On a rotary table's crank, one turn moves the work 5°, and this part shows minutes of arc and can be reset to zero anywhere. It slides over a handwheel hub 29.96 mm in diameter. Counting from the edge beside the fixed vernier, the hub begins at 13 mm and ends in a shoulder at 25 mm. Before the hub, two nuts measuring 27.7 mm across corners turn inside the part. The vernier is 58 mm across, with lines 5.2° apart, each read against two divisions here to give 20 seconds. An M4 thumb screw with a 16 mm head locks the setting on the hub. Wet, oily fingers turn it. Demand is 1,500 a year.

A 20-second step is 0.4° of crank turn, so two dial divisions must span 5.2 − 0.4 = 4.8°. That gives 150 lines, 2.4° or two minutes apart. At the vernier's 58 mm diameter they stand 1.2 mm apart. Every fifth line is longer and marks ten minutes. Without figures the 30 long lines look alike, and neither zero nor the minutes can be read without counting. So each long line carries its minutes, 0 to 290, in figures 2 mm high and between 7 and 9 mm from the scale edge, where they clear the thumb screw's head. The widest figures take 4.4 of the 6.1 mm from one long line to the next. Their tops point to the vernier, so they stand upright for whoever turns the crank, and they rise as it turns clockwise.

The 30 mm bore runs straight through: it clears the nuts and slides on the hub with 0.04 mm play. The thumb screw's hole is 17 mm from the scale edge, so the screw lands on the hub. At the far end a 5.5 mm band of diamond knurl, 0.3 mm deep, gives wet fingers a grip, and a shallow groove parts it from the scale.

Free-cutting steel is turned, knurled and engraved, then tumbled to remove burrs. Satin chrome resists coolant and cuts glare.

The part in build123d (millimetres):

```python
"""Minute dial."""

from math import cos, radians, sin
from build123d import *

EDGE = 0.5
TICK_VEE, TICK_DEPTH = 60, 0.2
DIAL_D = 58
DIAL_START = 109
DIAL_END = 134
KNURL_W, KNURL_TEETH, KNURL_ROWS, KNURL_DEPTH = 6, 120, 3, 0.3
DIAL_BORE, THUMB_AT, THUMB_ANGLE = 30, 126, 150
DIAL_TICKS = [(k * 2.4, 6.5 if k % 5 == 0 else 4) for k in range(150)]  # 2 minutes each
DIAL_FIGURES = [(k * 12, k * 10) for k in range(30)]  # the minutes at the long lines
FIGURE_AT, FIGURE_H, FIGURE_LINE, FIGURE_PITCH = 8, 2, 0.3, 1.6  # between the long lines and the thumb screw's head
# Each digit's straight strokes, from corner to corner: 0 and 1 at its foot, 2 and 3 halfway up, 4 and 5 at its top
DIGITS = [strokes.split() for strokes in (
    "04 15 45 01", "15", "45 35 23 02 01", "15 45 23 01", "24 23 15",
    "45 24 23 13 01", "04 45 23 13 01", "45 15", "04 15 45 23 01", "24 15 45 23 01")]
UP = (Align.CENTER, Align.CENTER, Align.MIN)


def polar(r, angle, z=0):
    return Vector(r * cos(radians(angle)), r * sin(radians(angle)), z)


def turned(*corners):
    """A body of revolution about Z from (diameter, z) corners; a third number chamfers the corner."""
    with BuildPart() as body:
        with BuildSketch(Plane.XZ) as section:
            Polygon(*[(c[0] / 2, c[1]) for c in corners], align=None)
            for d, z, size in (c for c in corners if len(c) == 3):
                chamfer(section.vertices().sort_by_distance((d / 2, z))[0], size)
        revolve(axis=Axis.Z)
    return body.part


def quarter(angle):
    """A scale is engraved a quarter at a time: the side that the cutter comes from."""
    return round(angle / 90) * 90


def tick_root(d, angle):
    """The bottom of a tick's vee, at the depth that keeps all lines equally wide."""
    return polar(d / 2, angle) - polar(TICK_DEPTH * cos(radians(angle - quarter(angle))) ** 2, quarter(angle))


def graduation(d, ticks, z, way):
    """The (angle, length) ticks of a scale on a rim of diameter d, running from its edge at z along the axis."""
    vee = lambda a: [tick_root(d, a) + polar(r, quarter(a) + side * TICK_VEE / 2, z) for r, side in ((0, 0), (0.6, -1), (0.6, 1))]
    return [Solid.extrude(Face(Wire.make_polygon(vee(a))), (0, 0, way * length)) for a, length in ticks]


def radial(r, angle, z):
    """A place on a rim, with its Z pointing outward."""
    return Rot(0, 0, angle) * Pos(r, 0, z) * Rot(0, 90, 0)


def figures(d, marks, z):
    """The (angle, number) figures of a scale on a rim of diameter d, centred at z, with their tops toward the scale's edge."""
    corner = lambda p: Vector(int(p) % 2 - 0.5, int(p) // 2 - 1) * ((FIGURE_H - FIGURE_LINE) / 2)
    cuts = []
    for angle, number in marks:
        digits = str(number)
        with BuildSketch() as figure:
            for n, digit in enumerate(digits):
                for start, end in DIGITS[int(digit)]:
                    a, b = corner(start), corner(end)
                    with Locations((a + b) * 0.5 + Vector((n - (len(digits) - 1) / 2) * FIGURE_PITCH, 0)):
                        Rectangle(b.X - a.X + FIGURE_LINE, b.Y - a.Y + FIGURE_LINE)
        place = radial(d / 2 - TICK_DEPTH, angle, z) * Rot(0, 0, -90)
        cuts += [place * Solid.extrude(face, (0, 0, 2 * TICK_DEPTH)) for face in figure.sketch.faces()]
    return cuts


DIAL_L = DIAL_END - DIAL_START
KNURL_AT = DIAL_L - KNURL_W


def knurl(d, width):
    """A diamond-knurled disc: rows of small pyramids."""
    columns, rows = 2 * KNURL_TEETH, 2 * KNURL_ROWS
    at = lambda i, j: polar(d / 2 - (0 if (i + j) % 2 else KNURL_DEPTH), 360 * i / columns, width * j / rows)
    tips = [(i, j) for i in range(columns) for j in range(rows + 1) if (i + j) % 2]
    flanks = [[at(i, j), at(i + a, j + b), at(i - b, j + a)] for i, j in tips for a, b in ((1, 0), (0, 1), (-1, 0), (0, -1)) if 0 <= j + a + b <= rows]
    ends = [[at(i, j) for i in range(columns)] for j in (0, rows)]
    return Solid(Shell([Face(Wire.make_polygon(corners)) for corners in flanks + ends]))


def dial_blank():
    """A shallow groove parts the scale from the band that is knurled."""
    groove = [(DIAL_D, KNURL_AT - 1), (DIAL_D - 1, KNURL_AT - 1), (DIAL_D - 1, KNURL_AT), (DIAL_D, KNURL_AT)]
    return turned((DIAL_BORE, 0, EDGE), (DIAL_D, 0), *groove, (DIAL_D, DIAL_L, EDGE), (DIAL_BORE, DIAL_L, EDGE))


with BuildPart() as dial:
    add(dial_blank())
    with Locations(radial(DIAL_D / 2, THUMB_ANGLE, THUMB_AT - DIAL_START)):
        Hole(4 / 2, DIAL_D / 2)
    add(graduation(DIAL_D, DIAL_TICKS, 0, 1), mode=Mode.SUBTRACT)
    add(figures(DIAL_D, DIAL_FIGURES, FIGURE_AT), mode=Mode.SUBTRACT)
    with Locations((0, 0, KNURL_AT)):
        Cylinder(DIAL_D, KNURL_W - EDGE, align=UP, mode=Mode.SUBTRACT)
        add(knurl(DIAL_D, KNURL_W - EDGE))
    Hole(DIAL_BORE / 2, DIAL_L)

result = dial.part
```
